Between four power devices and the earthed aluminium sink that cools them, this part fills the joint and adds insulation. The sink's flat face is 99 mm long and runs from 2.6 to 33 mm above the circuit board. From its front end, three devices 15.5 mm wide are centred at 22, 39.5 and 57 mm, cover heights of 4.2 to 30.7 mm and are held by M3 screws at 26.2 mm; a bridge rectifier 30 mm wide is centred at 82 mm, from 6.8 to 26.8 mm high, with its screw at 17.8 mm. The bridge gives off 19 W, the others up to 6 W each, and the joint should cost no more than 10 K. One is needed per supply, 20,000 a year.

Four separate pads would mean four pieces to line up by hand. One strip under all the devices is placed once, and the screws locate it.

I use ceramic-filled silicone on glass cloth, 0.3 mm thick, cut on a steel-rule die. The bridge is the worst case. Even at a modest 1 W/mK, 19 W through 30 x 20 mm costs 19 x 0.0003 / 0.0006 = 9.5 K.

The strip is 85.4 mm long and reaches 1.3 mm past the outermost devices, which keeps it inside the sink's length. It runs from 2 to 32 mm above the board, so it covers every device's back with at least 1.3 mm over, and hangs 0.6 mm below the sink's flat face on the side of the leads. The four holes are 3.2 mm, close round the M3 screws.

The model, in FreeCAD:

```python
"""PFC thermal pad, drawn lying flat: x runs from the sink's front end, y is the height above the board."""

import FreeCAD as App
import Part
from FreeCAD import Vector

HEIGHT = 41.2
COVER_T = 0.8
PCB = 1.6
STANDOFF_H = 5
MOUNT_HOLE = 3.2
BOARD_Z = STANDOFF_H + PCB
SINK_CLEAR = 0.8  # gap between the sink's top and the supply's cover
SINK_H = HEIGHT - COVER_T - SINK_CLEAR - BOARD_Z
FIN = 1
FINS = 8
FIN_PITCH = 4.2
FIN_GAPS = [SINK_H - FIN / 2 - FIN_PITCH * (k + 0.5) for k in range(FINS - 1)]
PAD_T = 0.3
PAD_Z = (2, 32)
PAD_END = 1.3


class Case:
    def __init__(self, width, screw_z):
        self.width = width
        self.screw_z = screw_z


TO3PF = Case(15.5, FIN_GAPS[1])
GBJ = Case(30, FIN_GAPS[3])
DEVICES = {"Q1": (22, TO3PF), "Q2": (39.5, TO3PF), "D2": (57, TO3PF), "D1": (82, GBJ)}


def pad_plan():
    """Outline and holes of a sink's pad, which lies under all its devices."""
    edges = [x + side * (case.width / 2 + PAD_END) for x, case in DEVICES.values() for side in (-1, 1)]
    return corners((min(edges), max(edges)), PAD_Z), [(x, case.screw_z) for x, case in DEVICES.values()]


def make_flat(outline, holes, d, t):
    points = [Vector(x, y, 0) for x, y in outline]
    flat = Part.Face(Part.makePolygon(points + points[:1])).extrude(Vector(0, 0, t))
    upright = [e for e in flat.Edges if e.BoundBox.ZLength > t / 2]
    flat = flat.makeFillet(1, upright)
    return flat.cut([Part.makeCylinder(d / 2, t, Vector(x, y, 0)) for x, y in holes])


def corners(x, y):
    return [(x[0], y[0]), (x[1], y[0]), (x[1], y[1]), (x[0], y[1])]


outline, holes = pad_plan()

result = make_flat(outline, holes, MOUNT_HOLE, PAD_T)
Part.show(result)
```
